- One of two blades on a small drone's rotor that turns clockwise, seen from above. It swings freely on its own pivot, so that it folds and gives way in a crash.
- Datum: the pivot on the motor's flat top, z up. The rotor's axis is 5 mm away and the partner's pivot 10 mm.
- Pivot: shoulder 2.4 mm across and 3.2 mm high, under a head 4.2 mm across and 0.9 mm high.
- Each rotor lifts 0.40 N at 8,100 rpm and must reach 0.67 N at 10,500 rpm.
- The next rotor's axis is 127 mm away. Folded, another arm may lie over the blade, 7 mm above the motor's top.
- It will hit walls and floors; 200,000 a year.

Crashes decide the material: PA6 bends and recovers where a stiffer plastic would chip. Injection moulding gives the twisted shape directly.

The blade reaches 54 mm from its pivot, so the rotor is 118 mm across and neighbouring discs stay 9 mm apart. Seen from above, it is 14.6 mm across at its widest. The pitch falls from about 17° near the root to 9° at the tip, because the tip moves faster. The section is cambered 4 %, about 0.95 mm thick in the middle and 0.6 mm at the edges.

The round root is 5.9 mm across, so two fit side by side on pivots 10 mm apart. Its 2.65 mm bore is 3 mm high, which leaves 0.2 mm of end play. The screw's head sinks into a 4.5 mm counterbore.

At 10,500 rpm a blade of about 0.70 g pulls with 0.00070 x 0.0275 x 1,100² = 23 N. Over some 12 mm² beside the bore that is only 2 MPa.

CAD program (FreeCAD, mm):

```python
"""Blade B."""

import FreeCAD as App
import Part
from FreeCAD import Vector

BLADE_ROOT_D = 5.9
BLADE_ROOT_H = 4.5
BLADE_BORE_H = 3
SHOULDER_D = 2.4
BLADE_HEAD = (4.2, 0.9)
BLADE = [(1.6, -2.1, 2, 3.2, 1.5), (5, -5.1, 4.1, 3.9, 1), (10, -6.5, 6.5, 4.2, 0.7), (18, -6.5, 8.1, 4.2, 0.4), (28, -5.9, 8.4, 3.9, 0.5),
         (38, -5.1, 7.2, 3.4, 0.9), (47, -4, 5, 2.9, 1.3), (54, -2.3, 2.3, 2.4, 1.7)]
BLADE_T, BLADE_EDGE, CAMBER = 0.95, 0.6, 0.04


def post(at, d, z0, z1):
    """A round post or hole of diameter d from z0 to z1."""
    return Part.makeCylinder(d / 2, z1 - z0, Vector(*at, z0))


def blade_section(row):
    """Points along the blade's middle surface, with the thickness at each."""
    s, lead, trail, z0, z1 = row
    return [(Vector(s, -(lead + (trail - lead) * u), z0 + (z1 - z0) * u + 4 * CAMBER * (trail - lead) * u * (1 - u) * min(s / 12, 1)),
             BLADE_EDGE + (BLADE_T - BLADE_EDGE + 0.8 * max(1 - s / 14, 0)) * 4 * u * (1 - u)) for u in (0, 0.25, 0.5, 0.75, 1)]


def spline(points):
    curve = Part.BSplineCurve()
    curve.interpolate(Points=points, Parameters=[0.0, 1.0, 2.0, 3.0, 4.0])
    return curve.toShape()


def blade_form():
    sections = []
    for row in BLADE:
        top, under = ([p + Vector(0, 0, way * t / 2) for p, t in blade_section(row)] for way in (1, -1))
        curves = [spline(points) for points in (top, under[::-1])]
        sections.append(Part.Wire([curves[0], Part.makeLine(top[-1], under[-1]), curves[1], Part.makeLine(under[0], top[0])]))
    return Part.makeLoft(sections, True, False, False, 8)


def make_blade_a():
    """Turns anticlockwise, seen from above."""
    root = post((0, 0), BLADE_ROOT_D, 0, BLADE_ROOT_H).rotated(Vector(0, 0, 0), Vector(0, 0, 1), 180)
    blade = root.fuse(blade_form()).removeSplitter()
    bore = [post((0, 0), SHOULDER_D + 0.25, 0, BLADE_BORE_H), post((0, 0), BLADE_HEAD[0] + 0.3, BLADE_BORE_H, BLADE_ROOT_H + 1)]
    return blade.cut(bore).removeSplitter()


result = make_blade_a().mirror(Vector(0, 0, 0), Vector(0, 1, 0))
Part.show(result)
```
